The fork joins a robot's forearm to its tilting wrist. Origin: tilt axis (y, to the left) on the forearm's axis (x, forward).

- Foot at x = -302: reducer output with a 110 mm pilot, 6 high, and M10 threads on a 168 mm circle, four above and four below, 16° apart.
- Between the cheeks: a housing 152 mm across, y -70 to 66. Its round nose widens forward: 128 mm across at x = 90, 164 at x = 126, 200 from x = 148. It tilts 125° each way.
- Left face, y = 106: reducer with a 160 mm spigot, a 200 mm flange and ten M8 on 181 mm.
- Bearing cartridges with 80 mm spigots, 46 long, and four M6 on 96 mm: at x = -225 on both faces (y = ±106), and at x = 0 on the right.
- Mitre gears 79 mm across mesh at x = -225, in grease.
- Belts run outside both faces, under screwed covers.

Load: 630 N m steady, 1,900 peak. Five a year.

Two cheeks, a foot and a closed gear chamber in one piece call for a cored casting. I choose ductile iron, sand-cast with 3 mm of stock, then milled on the foot and both cheeks so that all bores line up.

The cheeks are 28 mm thick and 156 mm apart, which clears the housing's barrel by 8 and 12 mm. Its nose, though, would pass the rim of a flat left cheek with under 2 mm, too little beside a face left as cast. At full tilt it would also come within 2.5 mm of the edges of that cheek's cuts, at x = -70 and x = -110. So the cheek's inner side is cut back along the nose's whole sweep, by 7 mm at the round rim and to a thickness of 11 mm at the edges behind it, which leaves 6 mm. At the neck the peak moment gives under 20 MPa, so stiffness rules. The left cheek swells to 114 mm radius round the reducer's flange; the right one needs only 84.

The chamber sits behind the housing, with a front wall of 10 mm at mid-height and 17 mm at its two plugs for grease. The eight M10 screws grip 22 mm of foot, above and below the chamber, where a key gets in. At 27 kN each they hold about 2,700 N m by friction. The cheeks also get threads for the covers and for a belt tensioner on each side.

The tilt axis's zero mark, 4 mm wide and 3 deep, is in the right cheek's lower edge at x = 0, as the gauge's boss takes the place on top, beside the housing's mark. It needs a mate: I ask the housing's designer for a second mark of the same size, under the barrel at x = 0, y = -56.

The model, in CadQuery:

```python
"""Wrist fork."""

import math
import cadquery as cq

FOREARM = 1100
STOCK = 3  # on the machined faces of castings
SPIGOT_PLAY = 0.2
SEAT_LEAD = 1
THREAD_PITCH = {5: 0.8, 6: 1, 8: 1.25, 12: 1.75}
TAP_DRILL = {5: 4.2, 6: 5, 8: 6.8, 12: 10.2}
CLEAR = {10: 11}


def polar(r, angle):
    return r * math.cos(math.radians(angle)), r * math.sin(math.radians(angle))


def ring(x, d, count, start):
    """Points on a bolt circle round (x, 0)."""
    spots = [polar(d / 2, start + 360 * k / count) for k in range(count)]
    return [(x + u, v) for u, v in spots]


def turn(points, plane, x=0, y=0):
    """Revolves a half section of (radius, z) about the plane's normal at (x, y)."""
    solid = cq.Workplane("XZ").polyline(points).close().revolve(360, (0, 0), (0, 1)).val()
    return solid.moved(cq.Location(plane) * cq.Location((x, y, 0)))


def drill(part, plane, points, d, depth, start=0):
    """Drills holes that begin at a height of start over the plane."""
    return part.cut(cq.Workplane(plane).workplane(offset=start).pushPoints(points).circle(d / 2).extrude(-depth))


def tap(part, plane, points, m, depth):
    """Blind threads, with the core hole three pitches deeper."""
    part = drill(part, plane, points, m, depth)
    return drill(part, plane, points, TAP_DRILL[m], depth + 3 * THREAD_PITCH[m])


def socket(part, plane, x, d, depth):
    """A seat that a spigot, a pilot or a bearing enters."""
    r = d / 2
    return part.cut(turn([(0, 0), (r + SEAT_LEAD, 0), (r, -SEAT_LEAD), (r, -depth), (0, -depth)], plane, x))


REDUCER = {
    4: dict(rise=38, pilot=110, out_pcd=168),
    5: dict(spigot=160, case_pcd=181, case_n=10),
}
PILOT_H = 6
PLUG_M = 10
GAUGE_M, GAUGE_DEPTH, GAUGE_CAP = 12, 10, (28, 7)  # a mastering gauge screws in where its cap sits
MARK_D, MARK_DEPTH = 4, 3  # two witness marks at each axis line up at its zero, where the resolver's turn is set
GAUGE_BOSS = (34, 16)
FORE_NOSE = 760
FOOT_X = FORE_NOSE + REDUCER[4]["rise"] - FOREARM
CROSS_X = -225
FORK_GAP = 78
FORK_Y = 106

FORK_FOOT = cq.Plane((FOOT_X, 0, 0), (0, 1, 0), (-1, 0, 0))
FOOT_SECTION = cq.Plane((FOOT_X, 0, 0), (0, 1, 0), (0, 0, 1))  # half sections of (radius, height over the foot)
SIDES = {s: cq.Plane((0, s * FORK_Y, 0), (1, 0, 0), (0, s, 0)) for s in (-1, 1)}  # the outer faces of the cheeks


def cheek(side):
    """A cheek: slim on the right, wide round the reducer on the left."""
    ra, rb = 70, 84 if side < 0 else 114
    s = (ra - rb) / -CROSS_X
    c = math.sqrt(1 - s * s)
    return (
        cq.Workplane("XZ", origin=(0, side * FORK_GAP, 0))
        .moveTo(CROSS_X + ra * s, ra * c)
        .threePointArc((CROSS_X - ra, 0), (CROSS_X + ra * s, -ra * c))
        .lineTo(rb * s, -rb * c)
        .threePointArc((rb, 0), (rb * s, rb * c))
        .close()
        .extrude(-side * (FORK_Y + STOCK - FORK_GAP))
    )


CARTRIDGE_D = 80
CARTRIDGE_PCD = 96
CARTRIDGES = [(1, CROSS_X), (-1, CROSS_X), (-1, 0)]  # (side, x)
FORK_HOLES = [polar(REDUCER[4]["out_pcd"] / 2, s * a) for s in (-1, 1) for a in (66, 82, 98, 114)]
FORK_BOLT_GRIP, FORK_HEAD_D = 22, 18
FORK_MOUTH = (14, 7)  # of each bolt hole
COVER_HOLES = {-1: [(x, s * z) for s in (-1, 1) for x, z in ((-235, 62), (-165, 65), (-95, 70), (-25, 74), (48, 58))] + [(76, 0), (CROSS_X - 63, 0)],
               1: [(x, s * z) for s in (-1, 1) for x, z in ((-235, 62), (-130, 82), (-30, 103), (66, 85))] + [(CROSS_X - 63, 0)]}
TENSIONER_AT = (90, 20.5)
TENSIONER_THROW = 2
TENSIONER_SCREW = (CROSS_X + TENSIONER_AT[0] + TENSIONER_THROW, TENSIONER_AT[1])
TOOLING_HOLES = {side: [(x, s * z) for x, z in spots for s in (-1, 1)] for side, spots in ((1, ((22, 101), (-62, 95.5))), (-1, ((41, 41), (-55, 38))))}
FORK_PLUGS = cq.Plane((CROSS_X + 52, 0, 0), (0, 1, 0), (1, 0, 0))
FORK_MARKS = [  # on the foot, and under the right cheek for the tilt axis
    cq.Plane((FOOT_X + 12, 0, 108), (1, 0, 0), (0, 0, 1)),
    cq.Plane((0, -FORK_GAP - 12, -84), (1, 0, 0), (0, 0, -1)),
]
FORK_GAUGE = cq.Plane((-8, -(FORK_GAP + FORK_Y) / 2, 92), (1, 0, 0), (0, 0, 1))
NOSE_ROOM, NOSE_SWEEP = [(100, 76), (130, 95), (170, 95), (170, 76)], 145.6  # (radius, y) about the tilt axis, and degrees each way: 6 clear of the housing's nose


def wrist_fork_casting():
    fork = (
        cq.Workplane(FOOT_SECTION)
        .moveTo(0, STOCK)
        .lineTo(108, STOCK)
        .lineTo(108, -30)
        .radiusArc((98, -70), 110)
        .lineTo(64, -126)
        .lineTo(0, -126)
        .close()
        .revolve(360, (0, 0), (0, 1))
    )
    fork = fork.union(
        cq.Workplane("XY").box(112, 2 * (FORK_GAP + 2), 124).edges("|Y").fillet(20).translate((CROSS_X - 4, 0, 0))
    )
    for s in (-1, 1):
        fork = fork.union(cheek(s))
    for s in (-1, 1):  # room for the swing housing
        for x, z in ((-110, 74), (-70, 90)):
            fork = fork.cut(
                cq.Workplane("XY", origin=(0, 0, s * z))
                .polyline([(-186, -FORK_GAP), (-186, FORK_GAP + 12), (x, FORK_GAP + 12), (x + 40, FORK_GAP), (x + 40, -FORK_GAP)])
                .close()
                .extrude(s * (130 - z))
            )
    # room for its nose, in the left cheek
    fork = fork.cut(
        cq.Workplane("XY")
        .polyline(NOSE_ROOM)
        .close()
        .revolve(2 * NOSE_SWEEP, (0, 0), (0, 1))
        .rotate((0, 0, 0), (0, 1, 0), -NOSE_SWEEP)
    )
    fork = fork.union(cq.Workplane(FORK_GAUGE).circle((GAUGE_CAP[0] - 2) / 2).extrude(-GAUGE_BOSS[1]))
    fork = drill(fork, FORK_FOOT, [(0, 0)], 86, 112, STOCK)
    fork = drill(fork, FORK_FOOT, FORK_HOLES, FORK_HEAD_D + 1, 100, -FORK_BOLT_GRIP - STOCK)
    # the bevel gears' chamber
    chamber = (
        cq.Workplane(FOOT_SECTION)
        .moveTo(0, -18)
        .lineTo(54, -18)
        .radiusArc((68, -32), 14)
        .lineTo(68, -75)
        .lineTo(50, -112)
        .lineTo(0, -112)
        .close()
        .revolve(360, (0, 0), (0, 1))
        .intersect(cq.Workplane("XY").box(400, 110, 200).translate((-200, 0, 0)))
    )
    fork = fork.cut(chamber)
    for side, x in CARTRIDGES:
        fork = drill(fork, SIDES[side], [(x, 0)], CARTRIDGE_D - 2 * STOCK, FORK_Y if x else 40, STOCK)
    fork = drill(fork, SIDES[1], [(CROSS_X, 0)], 84, 114, 57 - FORK_Y)
    return drill(fork, SIDES[1], [(0, 0)], REDUCER[5]["spigot"] - 2 * STOCK, 40, STOCK)


fork = wrist_fork_casting()

fork = drill(fork, FORK_FOOT, [(0, 0)], 228, STOCK, STOCK)
fork = socket(fork, FORK_FOOT, 0, REDUCER[4]["pilot"], PILOT_H + 1)
for side, x in CARTRIDGES:
    fork = socket(fork, SIDES[side], x, CARTRIDGE_D + SPIGOT_PLAY / 2, 50 if x else 30)
fork = socket(fork, SIDES[1], 0, REDUCER[5]["spigot"], FORK_Y - FORK_GAP + 2)

for s in (-1, 1):
    fork = fork.cut(cq.Workplane(SIDES[s]).rect(800, 300).extrude(STOCK))
    fork = tap(fork, SIDES[s], COVER_HOLES[s], 5, 12)
    screws = [p for side, x in CARTRIDGES if side == s for p in ring(x, CARTRIDGE_PCD, 4, 0)]
    fork = tap(fork, SIDES[s], screws + [TENSIONER_SCREW], 6, 13)
    fork = drill(fork, SIDES[s], TOOLING_HOLES[s], 6, FORK_Y - FORK_GAP)
case_n = REDUCER[5]["case_n"]
fork = tap(fork, SIDES[1], ring(0, REDUCER[5]["case_pcd"], case_n, 180 / case_n), 8, 16)
fork = drill(fork, FORK_FOOT, FORK_HOLES, CLEAR[10], FORK_BOLT_GRIP)
fork = drill(fork, FORK_PLUGS, [(0, -24), (0, 24)], PLUG_M, 24)
for mark in FORK_MARKS:
    fork = drill(fork, mark, [(0, 0)], MARK_D, MARK_DEPTH + 1, 1)
fork = tap(fork, FORK_GAUGE, [(0, 0)], GAUGE_M, GAUGE_DEPTH)
# the mouths are widened with a twist drill, whose point stays
d, depth = FORK_MOUTH
for x, y in FORK_HOLES:
    fork = fork.cut(turn([(0, 0), (d / 2, 0), (d / 2, -depth), (0, -depth - 0.3 * d)], FORK_FOOT, x, y))
fork = drill(fork, FORK_FOOT, FORK_HOLES, FORK_HEAD_D, STOCK, -FORK_BOLT_GRIP)

result = fork
```
